Three of these hold a fan's front grille inside its steel duct, 90,000 a year in all. The datum is an M4 stud, parallel to the fan's axis and 150 mm from it, which the part carries pointing to the rear; a hook of 3.2 mm wire goes over the stud from behind and is clamped by a nut with a 10 mm flange. The duct's inner wall lies 16 mm outward of the stud and widens to the rear at 15 degrees to the axis, the duct's throat leaves 15 mm free inward, and a hand on the grille can load one stud with 20 N along the axis.

The stud needs a flat seat square to the fan's axis, but the wall beside it leans. A bent bracket joins the two. It is stamped from 2 mm DC01 steel, which bends easily and spot welds to the duct.

The seat is 16 mm wide, to back the nut's 10 mm flange, and ends 6 mm inward of the stud with rounded corners. Outward it runs 12.5 mm to the bend. That keeps the stud's hole well clear of the bend, so the hole stays round for the clinched stud.

The foot is bent by 75 degrees, not 90, and so lies flat on the wall's 15 degree slope. It has 14 mm of length for the spot welds, and turns to the rear, where the wall widens. With 20 N on the stud, 16 mm from the wall, the seat bends with 320 / 10.7 mm³ = 30 MPa, which mild steel carries easily.

The part in OpenSCAD (millimetres):

```openscad
// Grille lug.

$fn = 96;

LUG_T = 2;
LUG_W = 16;
LUG_NOSE = 6;
LUG_FOOT = 14;
STUD_D = 4;
GRILLE_LUG = [12.5, 75];

eps = 0.01;

// Cuts both corners of a sheet end that lies on y = 0, with the sheet towards +y.
module corner_cutters(r) {
    for (side = [0, 1])
        mirror([side, 0, 0])
            translate([LUG_W / 2 - r, r, -eps])
                linear_extrude(LUG_T + 2 * eps)
                    difference() {
                        translate([0, -r - eps]) square(r + eps);
                        circle(r);
                    }
}

// Bent sheet, with an inside bend radius of one thickness.
module make_lug(reach, angle) {
    bend = 2 * LUG_T;
    steps = ceil($fn * angle / 360);
    tip = [
        reach + bend * sin(angle) + LUG_FOOT * cos(angle),
        bend * (1 - cos(angle)) + LUG_FOOT * sin(angle)
    ];

    difference() {
        rotate([90, 0, 90])
            linear_extrude(LUG_W, center = true)
                polygon(concat(
                    [[-LUG_NOSE, 0]],
                    [for (i = [0 : steps]) let (a = angle * i / steps)
                        [reach + bend * sin(a), bend - bend * cos(a)]],
                    [tip, tip + LUG_T * [-sin(angle), cos(angle)]],
                    [for (i = [steps : -1 : 0]) let (a = angle * i / steps)
                        [reach + (bend - LUG_T) * sin(a), bend - (bend - LUG_T) * cos(a)]],
                    [[-LUG_NOSE, LUG_T]]
                ));

        translate([0, -LUG_NOSE, 0])
            corner_cutters(4);

        translate([0, tip[0], tip[1]])
            rotate([angle, 0, 0])
                mirror([0, 1, 0])
                    corner_cutters(2 * LUG_T);

        // M4 clinch stud
        translate([0, 0, -eps])
            cylinder(d = STUD_D, h = LUG_T + 2 * eps);
    }
}

make_lug(GRILLE_LUG[0], GRILLE_LUG[1]);
```
